Three slot sensors are fixed along the side of a linear axis, each on a part of its own: 900 a year. Heights are from the centreline of a nut slot in the base's vertical side, distances outward from that side.

- The slot takes M3 square nuts anywhere along its length. Its side face reaches from 4.8 mm below to 4.7 mm above.
- Each sensor stands upright on its foot, 13.8 mm below the slot's centreline. Two M3 screws with nuts hold it, 7 mm apart across the axis, centred 10.1 mm out. Its body is 13.6 mm wide.
- One sensor faces the opposite way to the other two. A single design must serve both, with the beam 15.5 mm from the part's middle, toward it from the screws.
- Two of the parts stand side by side, 52.5 mm between middles.
- A slider passes 5.7 mm above the slot's centreline.
- The base's M5 mounting screws stand 4.5 mm out and 100 mm apart, with the tops of their heads 17.3 mm below the slot's centreline. They are turned from above.
- The sensor weighs 3 g.

An angle of 1.52 mm stainless sheet, cut by laser and bent once, carries a 3 g sensor easily. The upright leg ends 4.5 mm above the slot's centreline, 1.2 mm under the slider. Two screws, 45 mm apart, hold it in the slot, and it can be slid along to set the switching point. Each of the three shelves overhangs one of the base's mounting screws, so the brackets are taken off while the base is bolted down, and the switching points are set after that.

The shelf is 17.5 mm wide, which supports the sensor's whole width. It has a pair of sensor holes 22.5 mm to each side of the middle, so one bracket takes a sensor facing either way. There is a third pair near the middle. At 52 mm long, two brackets side by side keep 0.5 mm between them.

The inner sensor holes begin only 1.8 mm from the bend and would be pulled out of shape by it. So the shelf's holes are drilled in a jig after bending.

CAD program (CadQuery, mm):

```python
"""Sensor bracket. y = 0 lies on the base's vertical side, and -y points outward. z = 0 is the top of the shelf, 13.8 below the nut slot's centreline."""

import cadquery as cq

CLEAR = {2.5: 2.9, 3: 3.4, 4: 4.5, 5: 5.5}  # ISO 273 medium
SIDES = (-1, 1)
BAND_W = 57
NUT_SLOT_Z = 58.3
TABLE_W = 80
NOTCH_DEEP = 2
BRACKET_L, BRACKET_T, BRACKET_R, BRACKET_H, SHELF_W, SHELF_Z = 52, 1.52, 1.6, 18.3, 17.5, 44.5
BRACKET_SCREW_X, SHELF_HOLE_X, SENSOR_SCREW_PITCH = 22.5, (-22.5, -2.5, 22.5), 7
FLAG_T = 1.21
FLAG_Y = TABLE_W / 2 - NOTCH_DEEP + FLAG_T / 2
SHELF_HOLES = [(x, BAND_W / 2 - FLAG_Y + s * SENSOR_SCREW_PITCH / 2) for x in SHELF_HOLE_X for s in SIDES]

t = BRACKET_T
bracket = (
    cq.Workplane("YZ")
    .polyline([(0, -t), (0, BRACKET_H), (-t, BRACKET_H), (-t, 0), (-SHELF_W, 0), (-SHELF_W, -t)])
    .close()
    .extrude(BRACKET_L / 2, both=True)
)
bracket = bracket.edges(cq.selectors.NearestToPointSelector((0, -t, 0))).fillet(BRACKET_R)
bracket = bracket.edges(cq.selectors.NearestToPointSelector((0, 0, -t))).fillet(BRACKET_R + t)
bracket = (
    bracket.copyWorkplane(cq.Workplane("XZ"))
    .pushPoints([(s * BRACKET_SCREW_X, NUT_SLOT_Z - SHELF_Z) for s in SIDES])
    .circle(CLEAR[3] / 2)
    .cutBlind(t)
    .copyWorkplane(cq.Workplane("XY"))
    .pushPoints(SHELF_HOLES)
    .circle(CLEAR[3] / 2)
    .cutBlind(-t)
)

result = bracket
```
